A 2 mm steel locking bar slides 29 mm up and down behind an enclosure door, and one small part, ten to a door and 30,000 a year, has to guide it in two kinds of place. Counting back from the door sheet, the bar lies at 4.1 to 6.1 mm; at four studs a steel sleeve 8 mm in diameter stands from 1 to 9 mm between the stud's 14 mm collar and an 18 mm washer, takes the nut's force and passes through an 11 mm wide slot in the bar, and a pair of these parts on it guides the bar on both faces and at the slot's sides. On two 8 mm posts that move with the bar, a single one fills the space between bar and sheet and slides on the sheet beside a 9.5 mm slot; the bar pulls away from the sheet with up to 200 N at each stud, 7 mm from the stud's centre toward the bar's folded edge, which is 13 mm from that centre, and hosed water gets in.

Steel has to slide on this part, wet or greased, and 30,000 are needed a year, so it is moulded in acetal, which is slippery and takes up little water.

It is a flange with a short neck. Two stand neck to neck on the sleeve: 2 × 3.8 = 7.6 mm on 8 mm of length, so the nut clamps the steel and never the plastic. The flanges are 2.8 mm thick, which leaves 8 − 5.6 = 2.4 mm for the 2 mm bar.

The neck is 10.2 mm across, with 0.4 mm to each side of the slot. The 8.2 mm bore slips over sleeve or post and leaves a 1 mm wall.

The 18 mm flange overlaps the bar by 3.5 mm on each side of its slot, about 35 mm² a side. The pull lies over the side next to the fold, so 200 N presses there with 6 MPa, which acetal bears easily at a hand's pace. It also bridges the 9.5 mm slot in the sheet. On a post, the 3.8 mm height has 0.3 mm of play in the 4.1 mm space, so one shape does both jobs.

The part in build123d (millimetres):

```python
"""Guide bush. Two stand neck to neck on a steel sleeve, which takes the nut's force; the bar slides between their flanges."""

from build123d import *

DRAFT = 1
ROOT_R = 0.6
PLAY = 0.2
BUSH_D = 18
BUSH_T = 2.8
BUSH_NECK = 10.2
BUSH_H = 3.8
SLEEVE_D = 8


def roots(part, z, way=1):
    """The inside corners at which walls rise (or hang) from the level z."""
    level = part.edges().filter_by(Plane.XY).filter_by_position(Axis.Z, z - 0.01, z + 0.01)
    return level.filter_by(lambda edge: part.distance_to(edge @ 0.5 + (0, 0, 0.3 * way)) < 0.2)


with BuildPart() as bush:
    with BuildSketch():
        Circle(BUSH_D / 2)
    extrude(amount=BUSH_T, taper=DRAFT)
    with BuildSketch():
        Circle(BUSH_NECK / 2)
    extrude(amount=BUSH_H)
    fillet(roots(bush.part, BUSH_T), ROOT_R / 2)
    Hole((SLEEVE_D + PLAY) / 2)

result = bush.part
```
